- Three of these, 120° apart, make the star of a castor dolly that carries a tripod and camera. 450 are needed a year.
- Measure radii from the dolly's centre and heights from the top of the hub dish, on which the arm lies.
- At the hub, a plate lies at height 30 mm. M6 bolts at radii 68 and 116 mm pull dish and plate together, through 10 mm spacers that stand at height 3 mm.
- At the outer end, a castor bracket begins at radius 435 mm. Its plug reaches inward to radius 395 mm, 33.2 mm wide, from height 3 to 26.4 mm. It has M6 threads from below at radii 405 and 425 mm.
- Worst load: 34 N·m of upward bending along the whole length, with 260 N of outward pull.
- One arm also has a mains adapter strapped on top.
- Studio floors, indoors.

A constant bending moment calls for a constant section, and the plug calls for a hollow one. Box section of 40 × 30 × 3 mm in 6063-T6 does both: it is stock, and only needs sawing to 390 mm and drilling.

The plug has 0.8 mm of play across the width and 0.6 mm in height.

The weakest place is a hub bolt, where both walls are drilled. The section modulus there is about 2,700 mm³, so 34 N·m gives 13 MPa.

The hub holes differ from wall to wall. The upper ones are 10.2 mm, so that the spacers pass through and stand on the lower wall; the lower ones are 6.6 mm for the bolts alone. Clamping force then goes through the spacers and doesn't crush the box. The plug's two screws need 6.6 mm holes in the lower wall only, which leaves the top clean for the adapter.

The model, in CadQuery:

```python
"""Dolly arm, lying toward -y from the dolly's centre. Here z = 0 is the floor; the top of the hub dish is at z = 142."""

import cadquery as cq

CLEAR = {3: 3.4, 4: 4.5, 5: 5.5, 6: 6.6, 8: 9, 10: 11}
BEAM_Z, BEAM, BEAM_WALL, BEAM_R = 142, (40, 30), 3, (45, 435)
BEAM_TOP = BEAM_Z + BEAM[1]
HUB_BOLT_R = (68, 116)
END_BOLT_R = (405, 425)
SPACER_D = 10                       # the hub bolts clamp through these, not through the hollow arms


def make_dolly_arm():
    arm = (
        cq.Workplane("XZ", origin=(0, -BEAM_R[0], BEAM_Z + BEAM[1] / 2))
        .rect(*BEAM)
        .rect(BEAM[0] - 2 * BEAM_WALL, BEAM[1] - 2 * BEAM_WALL)
        .extrude(BEAM_R[1] - BEAM_R[0])
    )
    spacer_holes = (
        cq.Workplane("XY", origin=(0, 0, BEAM_TOP))
        .pushPoints([(0, -r) for r in HUB_BOLT_R])
        .circle((SPACER_D + 0.2) / 2)
        .extrude(-BEAM_WALL)
    )
    bolt_holes = (
        cq.Workplane("XY", origin=(0, 0, BEAM_Z))
        .pushPoints([(0, -r) for r in HUB_BOLT_R + END_BOLT_R])
        .circle(CLEAR[6] / 2)
        .extrude(BEAM_WALL)
    )
    return arm.cut(spacer_holes).cut(bolt_holes)


result = make_dolly_arm()
```
